Presses a syringe barrel down into two notched plates. Heights are from the table.
- It moves in the 15 mm gap between the plates, on two upright M3 studs 44 mm apart that end at height 81. Thumb nuts on top press with about 80 N each and need 3 mm of thread.
- Nuts at the studs' feet stop it at height 61.4. Blocks 13 mm wide, centred on the studs, lie below, with tops at 59.
- Barrel tops: 57.5 for a 6 mm barrel, 62.4 for 9 mm, 64.4 for 10 mm, 72.2 for 14 mm. All must be held, with no second part to lose.
- Fitted and removed by hand, in a room with odd drips of water.
- 300 a year.

A flat bar stops at 61.4 and never reaches a 6 mm barrel. A bar with a deep belly reaches it, but on a 14 mm barrel it would stand above the studs. So I make one bar with two working sides.

Its ends are 5.5 mm thick and its belly hangs 8 mm below them. Belly down, it reaches from 53.4 up to 64.4, for barrels of 6 to 10 mm. Turned over, the flat side takes 9 to 14 mm. At the highest setting the nuts still have 3.1 mm of thread.

It is laser-cut from 9.5 mm acrylic, which leaves 2.75 mm to each plate. The belly's 30 degree flanks pass the blocks. They also follow the bending, so the stress stays near 6 MPa along the bar: 80 x 22 / 289 in the middle. The two 3.4 mm stud holes are drilled through the ends afterwards.

The model, in OpenSCAD:

```openscad
// Clamp bar.

$fn = 96;

THICK = 9.5;
M3_CLEAR = 3.4;
STUD_X = 22;
BAR_L = 56;
BAR_R = 1;
BAR_END = 5.5;
BELLY = 8;
BELLY_W = 9;
BELLY_ANGLE = 30;
BELLY_R = 4;
SIDES = [-1, 1];
STUD_AT = [for (s = SIDES) [s * STUD_X, 0]];
eps = 0.01;

module bar_end_outline() {
    translate([-BAR_L / 2, 0])
        offset(r = BAR_R) offset(delta = -BAR_R)
            square([BAR_L, BAR_END]);
}

// The belly's lower corners are rounded; its top reaches into the bar.
module belly_outline() {
    root = BELLY_W / 2 + BELLY / tan(BELLY_ANGLE);
    corner_x = BELLY_W / 2 - BELLY_R * tan(BELLY_ANGLE / 2);
    hull() {
        translate([-root, 0])
            square([2 * root, BAR_END / 2]);
        for (s = SIDES)
            translate([s * corner_x, BELLY_R - BELLY])
                circle(r = BELLY_R);
    }
}

// Seen along the barrel; the ends' underside is on y = 0.
module bar_outline() {
    // Fillet the inner corners where the belly meets the ends.
    offset(r = -BELLY_R) offset(delta = BELLY_R)
        union() {
            bar_end_outline();
            belly_outline();
        }
}

difference() {
    linear_extrude(height = THICK)
        bar_outline();
    for (p = STUD_AT)
        translate([p[0], -eps, THICK / 2])
            rotate([-90, 0, 0])
                cylinder(h = BAR_END + 2 * eps, d = M3_CLEAR);
}
```
